In a robot's finger joint, a Ø35 eye holds a small motor and turns between the two cheeks of a fork. This piece closes the motor's side. We make 240 a year.

All heights are along the joint's axis from that cheek's inner face. The eye's face is at 4 mm, with a Ø25 motor bore and three M2 threads on Ø29.6, at 60°, 180° and 300°. The windings begin at 5.5 mm and leave Ø15 free in the middle. The rotor's rear bearing, 3 x 7 x 3, sits from 5 to 8 mm and runs at 3,500 rpm.

A Ø3 pin in the cheek turns in a plain bush, Ø4.5 outside and 3 mm long, from 1 to 4 mm; it carries up to 50 N. A flat lead, 0.4 mm thick, comes along the cheek and needs 1 mm there. It must follow 90° of turning each way and enter the motor room at 0°, at a radius of 9.8 mm, through a Ø2.4 bush that needs a Ø3 hole.

One small disc has to centre a bearing, a pivot and a lead on the same axis, so I turn it from aluminium 6061-T6, hollow it for the lead and drill it.

The disc is Ø35 and 2.8 mm thick, which leaves 1.2 mm beside the cheek for the lead. A Ø24.98 spigot, 1 mm high, centres it in the motor bore and stops 0.5 mm short of the windings. A Ø10 boss reaches on through the free middle and holds the bearing in a Ø7 seat, against a lip.

From outside, a ring groove between Ø8 and Ø23, 2.3 mm deep, takes the lead as a flat coil. It winds and unwinds there like a clock spring instead of bending at one spot. Under the groove 1.5 mm of metal remains, through which the Ø3 hole passes.

The bush presses into the centre. Its pressure is 50 / (3 × 3) = 5.6 MPa. Countersunk screws keep the outer face flat.

CAD program (CadQuery, mm):

```python
"""Eye cover. Closes a finger's motor, and carries its rear bearing, the fork's pivot bush and the coiled lead."""

import cadquery as cq

CLEARANCE = {2: 2.4, 2.5: 2.9, 3: 3.4, 4: 4.5, 5: 5.5, 6: 6.6, 12: 13.5}
SUNK_HEAD = 2.24  # ISO 10642 head, in thread diameters
PRESS = 0.02
EYE = 35


class FingerDrive:
    """The drive of every finger joint, along z across its fork from the motor's side"""
    stator = 25
    bearing = 7
    bearing_width = 3
    z_lid = 1.2  # the cover's outer face
    z_seat = 4  # and the eye's face under it
    z_rear = z_seat + 1


FINGER = FingerDrive()
EYE_COVER_CIRCLE, EYE_COVER_ANGLES = 29.6, (60, 180, 300)
PIVOT_BUSH = 4.5
PIVOT_BOSS = 8
COIL_ROOM = 23
COIL_DEPTH = 2.3
COIL_HOLE = (9.8, 3)
EDGE = 0.3


def eye_cover_outline():
    """Half section of the turned cover, as points (radius, z)."""
    s, boss, top = FINGER, FINGER.bearing + 3, FINGER.z_rear + FINGER.bearing_width
    spigot = s.stator - PRESS
    return [
        (PIVOT_BUSH / 2, s.z_lid),
        (EYE / 2 - EDGE, s.z_lid),
        (EYE / 2, s.z_lid + EDGE),
        (EYE / 2, s.z_seat),
        (spigot / 2, s.z_seat),
        (spigot / 2, s.z_rear - EDGE),
        (spigot / 2 - EDGE, s.z_rear),
        (boss / 2, s.z_rear),
        (boss / 2, top),
        (s.bearing / 2 + EDGE, top),
        (s.bearing / 2, top - EDGE),
        (s.bearing / 2, s.z_rear),
        ((s.bearing - 1) / 2, s.z_rear),
        ((s.bearing - 1) / 2, s.z_rear - 0.5),
        (PIVOT_BUSH / 2, s.z_rear - 0.5),
    ]


s = FINGER
lid = cq.Workplane("XY", origin=(0, 0, s.z_lid))

cover = cq.Workplane("XZ").polyline(eye_cover_outline()).close().revolve(360, (0, 0, 0), (0, 1, 0))
cover = cover.cut(lid.circle(COIL_ROOM / 2).circle(PIVOT_BOSS / 2).extrude(COIL_DEPTH))
cover = cover.cut(lid.center(COIL_HOLE[0], 0).circle(COIL_HOLE[1] / 2).extrude(s.z_rear - s.z_lid))
cover = (
    cover.copyWorkplane(lid.workplane(invert=True))
    .polarArray(EYE_COVER_CIRCLE / 2, EYE_COVER_ANGLES[0], 360, len(EYE_COVER_ANGLES))
    .cskHole(CLEARANCE[2], SUNK_HEAD * 2, 90)
)

result = cover
```
